This part carries the next link on a robot's wrist joint. Heights run from the next link's seat towards the gear; angles are from the locating screw.

- Next link: recess 71 mm across, 4.5 deep. Ten M3 hexagon screws stand in it on a 61 mm circle, every 30° except 0° and 180°, heads 2 high on captive 6 × 0.5 washers. An M2.5 locating screw enters radially at 2.25.
- Gear bearing: ring face at 8.5, 47 across, bore 26 and 5.5 deep. Eight M3 threads on a 38 mm circle, 30° and 60° into each quarter; a 3 mm dowel at 180° on that circle.
- Housing: starts at 9. Spanners reach in from the side.
- Wire tube's flange: disc 25.96 × 3, then a hub 13.88 across to height 8, with its own O-ring round it at 5.5. Four M2.5 screws at radius 9.3, 45° into each quarter.
- Grease must stay inside.
- 34 N m peak, reversing; 3,000 a year.

The link's screws already stand in their seat, so a 5 mm plate takes them in ten keyholes: 6.8 mm eyes and 3.4 mm slots, 12° apart. Behind the plate the body narrows to 47 mm, the bearing's size. That leaves 4 mm in front of the housing for heads and spanner.

Towards the gear, eight M3 screws sit in counterbores. At 1.3 N m each pulls with 2,170 N, so at a friction of 0.2 they hold 8 × 2,170 × 0.2 × 0.019 = 66 N m, over the 34 asked. A 25.96 mm spigot centres the flange. The dowel's hole is 3.12 wide, so it only sets the angle and doesn't fight the spigot.

A groove in the spigot takes an O-ring against the grease. The front has a 26 mm recess and a 14 mm bore for the wire tube's flange, whose O-ring seals in that bore and closes the grease's other way out. Beside a slot, a washer presses with about 155 MPa, well under the yield of 7075-T6. It is turned, then drilled and slotted.

CAD program (FreeCAD, mm):

```python
"""Wrist output flange. The next link's seat is at z = -56; z rises towards the gear, and x points to the locating screw.
The size tables and their comments also cover the joint's other parts, which are not shown here."""

import FreeCAD as App
import Part
from FreeCAD import Vector
from math import cos, radians, sin

SLIP = 0.04
PILOT_PLAY = 0.12
LEAD = 0.4  # lead-in chamfer
GLAND = 1.2
GLAND_W = 2.1
PITCH = {2: 0.4, 2.5: 0.45, 3: 0.5, 4: 0.7, 5: 0.8, 6: 1, 8: 1, 10: 1, 12: 1, 15: 1, 20: 1.5, 22: 1}  # fine from M8 on
CLEAR = {2: 2.4, 2.5: 2.9, 3: 3.4, 4: 4.5, 5: 5.5, 6: 6.6}
CAP_HEAD = {2: 3.8, 2.5: 4.5, 3: 5.5, 4: 7, 5: 8.5, 6: 10, 8: 13}  # ISO 4762

r = 37.5
front = -41.5
nose = -47
recess = 4.5
pilot = 35.5
bolt = 3
bolt_r = 30.5
keyhole = 6.8
locator = 2.5
locator_length = 8
race_r = 23.5
spigot_r = 13
flange_bolt = 3
flange_bolt_r = 19

plate = recess + 0.5  # thickness of a keyhole plate
face = front - 10 - recess  # face of the output flange, beyond a seam of 10
race_z = nose - 0.5  # face of the output bearing's inner ring

COUPLING_ANGLES = [side * a for side in (1, -1) for a in range(30, 180, 30)]  # from the locating screw
FLANGE_ANGLES = [quarter + a for quarter in range(0, 360, 90) for a in (30, 60)]
TWIST = 12  # from a keyhole's slot to its eye
FLANGE_SPIGOT = 4.5
DISC_R = 13
DISC = 3
DISC_HUB_R = 7
DISC_BOLT_R = 9.3
DOWEL = 3

UP = Vector(0, 0, 1)


def polar(radius, angle, z):
    return Vector(radius * cos(radians(angle)), radius * sin(radians(angle)), z)


def sunk(d):
    """Counterbore for a socket screw."""
    return CAP_HEAD[d] + 0.5, d + 0.3


def tap_depth(d, length, grip):
    return round(length - grip + 1.5 * PITCH[d] + 0.1, 1)


def chamfered(*corners):
    """An outline whose corners (r, z) may carry a chamfer as a third number."""
    points = []
    for k, (x, z, *leg) in enumerate(corners):
        here = Vector(x, 0, z)
        if leg:
            for n in (corners[k - 1], corners[(k + 1) % len(corners)]):
                points.append(here + (Vector(n[0], 0, n[1]) - here).normalize() * leg[0])
        else:
            points.append(here)
    return points


def spin(points):
    """Revolves an (r, z) outline about the z axis."""
    return Part.Face(Part.makePolygon(points + points[:1])).revolve(Vector(0, 0, 0), UP, 360)


def tapped(d, depth, mouth, direction):
    """Cutter for a tapped hole; threads are plain, at their major diameter."""
    thread = Part.makeCylinder(d / 2, depth, mouth, direction)
    drill = Part.makeCylinder((d - PITCH[d]) / 2, depth + 1.5 * PITCH[d] + 0.2, mouth, direction)
    return thread.fuse(drill)


def keyhole_cutter():
    """A keyhole whose slot starts on the x axis."""
    half = CLEAR[bolt] / 2
    inner, outer = bolt_r - half, bolt_r + half
    outline = Part.Wire([
        Part.Arc(polar(inner, 0, face), Vector(bolt_r, -half, face), polar(outer, 0, face)).toShape(),
        Part.Arc(polar(outer, 0, face), polar(outer, TWIST / 2, face), polar(outer, TWIST, face)).toShape(),
        Part.LineSegment(polar(outer, TWIST, face), polar(inner, TWIST, face)).toShape(),
        Part.Arc(polar(inner, TWIST, face), polar(inner, TWIST / 2, face), polar(inner, 0, face)).toShape(),
    ])
    slot = Part.Face(outline).extrude(UP * plate)
    eye = Part.makeCylinder(keyhole / 2, plate, polar(bolt_r, TWIST, face))
    return slot.fuse(eye).removeSplitter()


# Flange profile
rim, spigot, back = pilot - PILOT_PLAY / 2, spigot_r - SLIP / 2, face + plate
top = race_z + FLANGE_SPIGOT
piece = spin(chamfered(
    (DISC_R, face, LEAD), (rim, face, LEAD), (rim, back), (race_r, back), (race_r, race_z, LEAD), (spigot, race_z),
    (spigot, top, LEAD), (DISC_HUB_R, top), (DISC_HUB_R, face + DISC, LEAD), (DISC_R, face + DISC)))

# Groove for the O-ring on the spigot
root, gland_z = spigot_r - GLAND, race_z + FLANGE_SPIGOT / 2 - GLAND_W / 2
groove = Part.makeCylinder(2 * root, GLAND_W, Vector(0, 0, gland_z))
groove = groove.cut(Part.makeCylinder(root, GLAND_W, Vector(0, 0, gland_z)))
piece = piece.cut(groove)

# Keyholes
cutter = keyhole_cutter()
piece = piece.cut([cutter.rotated(Vector(0, 0, 0), UP, a) for a in COUPLING_ANGLES])

holes = []
thick = race_z - face

# Flange screws
head, head_depth = sunk(flange_bolt)
for a in FLANGE_ANGLES:
    mouth = polar(flange_bolt_r, a, face)
    shank = Part.makeCylinder(CLEAR[flange_bolt] / 2, thick, mouth)
    holes.append(shank.fuse(Part.makeCylinder(head / 2, head_depth, mouth)))

# Dowel hole
holes.append(Part.makeCylinder((DOWEL + PILOT_PLAY) / 2, thick, Vector(-flange_bolt_r, 0, face)))  # the spigot centres, the dowel only clocks

# Tube flange threads
for a in range(45, 360, 90):
    holes.append(tapped(2.5, tap_depth(2.5, 8, DISC), polar(DISC_BOLT_R, a, face + DISC), UP))

# Locating thread
holes.append(tapped(locator, tap_depth(locator, locator_length, r - pilot), Vector(pilot, 0, face + recess / 2), Vector(-1, 0, 0)))

result = piece.cut(holes)
Part.show(result)
```
